- Carries two posts on which a drilling rig's mast rests while it travels.
- Datum: the rig's centreline, at the height of the posts' feet.
- The posts are 80 × 80 mm and stand at ±440 mm.
- Two chassis side plates, 25 mm thick, support the piece from below. Their outer faces are at ±325 mm, and their seats lie 100 mm under the datum.
- Fore and aft there is a gap of 150 mm between the deck's edge and a heavy steel cross member. The posts' centreline is 65 mm behind the deck.
- Load per post on rough ground, by estimate: 15 kN down, and 5 kN fore and aft at 1,280 mm above the datum.
- Outdoors, painted with the chassis.
- One per rig, so 40 a year.

The fore-and-aft push matters most. It twists the part of the beam outside the chassis with 5 × (1.28 + 0.05) = 6.7 kNm about the beam's axis. A closed section resists twist best, so this is square tube, 100 × 100 × 8 mm in S355. The shear is 6.7 kNm/(2 × 92 × 92 × 8) = 49 MPa. The downward load, 115 mm outside the chassis plate, bends it by only about 24 MPa.

The posts' feet set the wall's thickness. The push brings 5 × 1.28 = 6.4 kNm from each post into the tube's top wall. By the formulas of EN 1993-1-8 for welded hollow sections, a 5 mm wall would yield there at about 6.6 kNm, or at 150 kN straight down. Together the two loads would take 6.4/6.6 + 15/150 = 1.07 to 1.08 of its strength, before any safety factor. The 8 mm wall bears 2.56 times as much and is used to 42%. A tube with such a wall has rounder corners, with a radius of about 20 mm where the model has 16, so the welds in front of and behind each post must fill a gap of about 3 mm.

A height of 100 mm fills the space between the seats and the posts' feet without packing. The width leaves 15 mm of the gap free in front and 35 mm behind.

The tube is sawn to 1,020 mm, which carries it 30 mm past each post for a weld all round the foot. It needs no holes, since posts and chassis are welded to it. The sawn edges are broken because hands reach them.

The model, in FreeCAD:

```python
"""Tail beam. The tube runs along z from one sawn end, with the origin on its axis and y up; the brief's datum is at (0, 50, 510)."""

import FreeCAD as App
import Part
from FreeCAD import Vector

EDGE_BREAK = 0.3  # on the cut edges that a hand meets
# w, h, wall: hollow sections to EN 10219
TAIL_BEAM = (100, 100, 8)  # the posts' feet need this wall
REST_X = 440
TAIL_HALF = REST_X + 70


def rounded_bar(w, h, radius, length):
    bar = Part.makeBox(w, h, length, Vector(-w / 2, -h / 2, 0))
    corners = [e for e in bar.Edges if abs(e.CenterOfMass.z - length / 2) < 0.01]
    return bar.makeFillet(radius, corners)


def hollow(tube, length):
    w, h, wall = tube
    outer = rounded_bar(w, h, 2 * wall, length)
    inner = rounded_bar(w - 2 * wall, h - 2 * wall, wall, length)
    return outer.cut(inner)


def break_edges(shape, edges):
    """Chamfers cut edges; the screws' holes stay square."""
    return shape.makeChamfer(
        EDGE_BREAK, [e for e in edges if not (e.isClosed() and e.Curve.Radius < 15)]
    )


def rims(plate):
    return [e for f in plate.Faces if abs(f.normalAt(0, 0).z) > 0.999 for e in f.Edges]


beam = hollow(TAIL_BEAM, 2 * TAIL_HALF)
result = break_edges(beam, rims(beam))
Part.show(result)
```
